Six M4 terminals join a motor's winding to a 460 V supply inside a metal box. Design the block that holds them apart and off the box.

Origin: midway between two M4 threads in the box floor, 18 mm apart along x. These hold the block down and are earthed. Their screws are pan heads M4 x 10, with heads 8 mm across and 3.1 mm high, on spring washers 0.9 mm thick.

- Terminals: hexagon bolts M4 x 16, heads 7 mm across flats and 2.8 mm high, put in from below, threads up. They must not turn when the nuts are tightened.
- They stand in two rows of three along x. A flat link with holes at 18 mm pitch joins one row.
- Ring terminals are 8 mm across.
- Room on the floor is 55 x 40 mm; the lid is 34 mm above it.

Current is 2.9 A. A loose joint may get hot, so the material must not feed a flame. 3,000 boards a year.

Live studs and earthed screws share a small block, so the shape is about distance. It is moulded in PBT with 30% glass, V0 grade: it insulates, stays stiff under the nuts and puts itself out.

The block is 54 x 35 x 12 mm. Studs stand at 18 mm pitch in rows 22 mm apart, which leaves 10 mm between ring terminals along a row.

**Earthed screws.** They sit at the bottom of a well, 10 mm wide and 9 mm deep, between the rows. Their heads end about 5 mm below the top face, so the nearest live nut is about 8 mm away.

**Stud heads.** Pockets 7.2 mm wide, open from below, hold the 7 mm hexagons by their flats. A fitter needs only one spanner. The heads end 12 - 3 - 2.8 = 6.2 mm above the earthed box floor, and this is the shortest way from live metal to earth. On a supply with an earthed star point it sees 460 / √3 = 266 V, for which IEC 60664-1 asks no more than 5 mm along such a plastic, even with damp dirt on it.

**Moulding.** Well and pockets also core out the block. They leave a 3 mm top under the nuts and a 3 mm floor under the screws. Walls have 1 degree of draft and no undercuts, so a plain two-part mould serves. All eight holes are 4.5 mm.

The model, in CadQuery:

```python
"""Terminal board. Its top face lies at z = 0, 12 mm above the box floor."""

import math

import cadquery as cq

CLEAR = {4: 4.5, 5: 5.5, 6: 6.6, 8: 9}
BOARD_L = 54
BOARD_W = 35
BOARD_H = 12
BOARD_T = 3
STUD_PITCH = 18
STUD_ROWS = 22

outline = cq.Sketch().rect(BOARD_L, BOARD_W).vertices().fillet(2)
board = cq.Workplane("XY").placeSketch(outline).extrude(-BOARD_H, taper=-1)

# the earthed screws sit in a well, away from the live tags
well = cq.Workplane("XY").rect(BOARD_L - 4, 10).extrude(BOARD_T - BOARD_H, taper=1)
board = board.cut(well)

# pockets keep the studs' heads from turning
flare = 2 * (BOARD_H - BOARD_T) * math.tan(math.radians(1))  # wider at the open underside
pockets = (
    cq.Workplane("XY", origin=(0, 0, -BOARD_H))
    .rarray(STUD_PITCH, STUD_ROWS, 3, 2)
    .rect(STUD_PITCH - 4 + flare, 7.2 + flare)
    .extrude(BOARD_H - BOARD_T, taper=1)
)
board = board.cut(pockets)

# holes for the studs, then for the earthed screws
board = (
    board.faces(">Z")
    .workplane(origin=(0, 0, 0))
    .rarray(STUD_PITCH, STUD_ROWS, 3, 2)
    .hole(CLEAR[4])
)
board = (
    board.faces(">Z")
    .workplane(origin=(0, 0, 0))
    .rarray(STUD_PITCH, 1, 2, 1)
    .hole(CLEAR[4])
)

result = board
```
